Boards leave an inspection conveyor along two rails. On top of each rail, after the board stop, something must steer the board's edge to the end of the line.

Datum: x = 0 at the rail's inner face, toward the lane; y = 0 at the stop finger's middle, downstream; z = 0 at the belt's top.
- The rail is 12 mm thick. Its top is at z = -0.7, with M4 threads at x = -6 and y = 14, 79 and 144; it ends at y = 174.
- A steel lip lies on this piece up to y = 32, with its underside at z = 6.3.
- The belt starts at x = 5, and so does a centred board's edge; allow it 0.25 mm of play.
- The stop finger is 6 mm wide and slides along x.
- An end roller at y = 162 has a flange from x = 2.7 that rises to z = -0.2.

Boards: 0.5 to 5 mm thick, up to 3 kg. The opposite rail is a mirror image. 300 a year.

The steering edge has to be straight and the thickness true, because the lip rests on it. So I face and rout it from 6061 plate and anodise it against wear by passing boards.

Rail top and lip fix the thickness at 7 mm. The guide therefore reaches 0.7 mm below the belt's top, and even a 0.5 mm board meets a full edge.

It covers the rail's 12 mm and stands out to x = 4.75, which gives the board its 0.25 mm and keeps the same distance from the belt. It starts at y = 3.2, 0.2 mm clear of the finger. That end faces the oncoming boards, and on M4 screws in 4.5 mm holes the guide can sit 0.25 mm too far out: a square corner would then catch a board that comes in at x = 4.75. So the corner has a bevel 1 mm deep and 3 mm long, through the whole thickness, and even then begins at x = 4, 0.75 mm behind the board's edge.

At the end the roller's flange would foul an edge that hangs below it. A taper 35 mm long and 4.5 mm deep solves that: where the flange first rises past the guide's underside, the edge is back at x = 2.2, 0.5 mm clear.

The section is the same from above and below, with plain 4.5 mm holes, so the piece turned over serves the opposite rail.

CAD program (build123d, mm):

```python
"""Short guide.

x is as in the brief. y runs upstream from the middle of the line, with the stop finger at y = -381; z = 0 is at half the thickness, 2.8 above the belt's top."""

import math
from functools import cache
from itertools import product as combinations
from build123d import *

LINE_LENGTH = 1110
BRIDGE_Y = 40
BEAM_W = 90
OPTIC_OFF = 106  # optical axis to the beam's face
BOARD_LENGTH = 534
RAIL_T = 12
GUIDE_EDGE = 4.75
GUIDE_T = 7
GUIDE_LEAD_IN = 35, 4.5  # length and depth
GUIDE_BEVEL = 3, 1  # length and depth, at the stop finger
OPTIC_Y = BRIDGE_Y - BEAM_W / 2 - OPTIC_OFF
FINGER = (20, 6, 6)
STOP_Y = OPTIC_Y - BOARD_LENGTH / 2 - FINGER[1] / 2
UP, DOWN, REAR, FRONT, LEFT, RIGHT = (0, 0, 1), (0, 0, -1), (1, 0, 0), (-1, 0, 0), (0, 1, 0), (0, -1, 0)
TURNS = {UP: (0, 0, 0), DOWN: (180, 0, 0), REAR: (0, 90, 0), FRONT: (0, -90, 0), LEFT: (-90, 0, 0), RIGHT: (90, 0, 0)}
HANGING = (Align.CENTER, Align.CENTER, Align.MAX)
CLEARANCE = {3: 3.4, 4: 4.5, 5: 5.5, 6: 6.6, 8: 9}


def pair(half, middle=0):
    return middle - half, middle + half


def row(count, pitch, middle=0):
    return tuple(middle + (k - (count - 1) / 2) * pitch for k in range(count))


def grid(*axes):
    """All points with these coordinates; each is a number or several."""
    return list(combinations(*(a if isinstance(a, (tuple, list)) else (a,) for a in axes)))


def facing(way, points, within=(Pos(),)):
    """Places at the points whose z looks that way, once for each of the places they lie within."""
    return [frame * Pos(*point) * Rot(*TURNS[way]) for frame in within for point in points]


def drill(way, points, d, depth):
    """Holes into the face that looks that way."""
    with Locations(*facing(way, points)):
        Cylinder(d / 2, depth, align=HANGING, mode=Mode.SUBTRACT)


END_Y = LINE_LENGTH / 2
LIP_SCREW_Y = (STOP_Y - 14, *row(5, 125, OPTIC_Y))
GUIDE_SCREW_Y = (-525, -460, *LIP_SCREW_Y, 270, 400, 525)
FINGER_GAP = pair(FINGER[1] / 2 + 0.2, STOP_Y)


def edge_guide(start, end):
    """It reaches down beside the belt and steers the board's edge; its bevel at the stop finger lets oncoming boards pass, and its taper at the end of the line clears the end roller's flange."""
    lead = math.copysign(GUIDE_LEAD_IN[0], end)
    bevel = math.copysign(GUIDE_BEVEL[0], end)
    with BuildPart() as guide:
        with BuildSketch():
            with BuildLine():
                Polyline((-RAIL_T, start), (GUIDE_EDGE - GUIDE_BEVEL[1], start), (GUIDE_EDGE, start + bevel), (GUIDE_EDGE, end - lead), (GUIDE_EDGE - GUIDE_LEAD_IN[1], end), (-RAIL_T, end), close=True)
            make_face()
        extrude(amount=GUIDE_T / 2, both=True)
        drill(UP, grid(-RAIL_T / 2, [y for y in GUIDE_SCREW_Y if min(start, end) < y < max(start, end)], GUIDE_T / 2), CLEARANCE[4], GUIDE_T)
    return guide.part


@cache
def make_short_guide():
    return edge_guide(FINGER_GAP[0], -END_Y)


result = make_short_guide()
```
